A spring-loaded plastic frame on a test socket must be stopped at the top of its 13 mm stroke, at four places, which takes 2,000 of these stops a year. Heights count from the base's top face: the frame's eye is 3 mm thick with a 2.75 mm hole, rises from 0 to 13 mm at its underside, and has a well 4 mm wide and 7 mm deep above it, while below the face lie 2.1 mm of plastic with a 2.1 mm hole, then a pocket 1.9 mm deep for an M2 nut 1.6 mm high, closed beneath by a circuit board. The springs lift with 40 N, which one stop may have to take alone, at up to 125 °C; separate posts guide the frame with 0.1 mm of play.

The stop has to set a height, so I make it a shoulder screw: the shoulder seats on the base, and its length, less the eye's thickness, fixes the stroke. That length is 13 + 3 = 16 mm.

The shoulder is 2.5 mm across. This leaves 0.25 mm of play in the eye, more than the posts have, so the screw doesn't try to guide the frame. The head is 3.5 mm across and 1 mm high, and passes down the 4 mm well. With all 40 N on one screw it presses the eye with 40 / 3.7 = 11 MPa, which the plastic bears.

The M2 thread is 3.8 mm long. It passes 0.1 mm beyond the nut and ends 0.2 mm inside the pocket.

The screw is turned from 304 stainless bar on a sliding-head lathe, thread included. 2,000 a year are too few to pay for heading tools, which would also have to squeeze the 2.5 mm shank down to about 1.7 mm, half its area, before an M2 thread could be rolled on it. A plain slot of 0.4 mm takes the driver.

The part in CadQuery (millimetres):

```python
"""Stop screw."""

import cadquery as cq

FLANGE_T = 4
FRAME_TOP = 27
FRAME_H = 10
FRAME_Z = FRAME_TOP - FRAME_H
STROKE = FRAME_Z - FLANGE_T
STOP_D = 2.5
STOP_HEAD = 3.5
STOP_HEAD_H = 1
STOP_THREAD = 3.8
STOP_SLOT = 0.4
EYE_T = 3
STOP_L = STROKE + EYE_T

result = (
    cq.Workplane("XY")
    .circle(2 / 2)  # M2
    .extrude(-STOP_THREAD)
    .faces(">Z")
    .workplane()
    .circle(STOP_D / 2)
    .extrude(STOP_L)
    .faces(">Z")
    .workplane()
    .circle(STOP_HEAD / 2)
    .extrude(STOP_HEAD_H)
    .faces(">Z")
    .workplane()
    .rect(2 * STOP_HEAD, STOP_SLOT)
    .cutBlind(-STOP_SLOT)
)
```
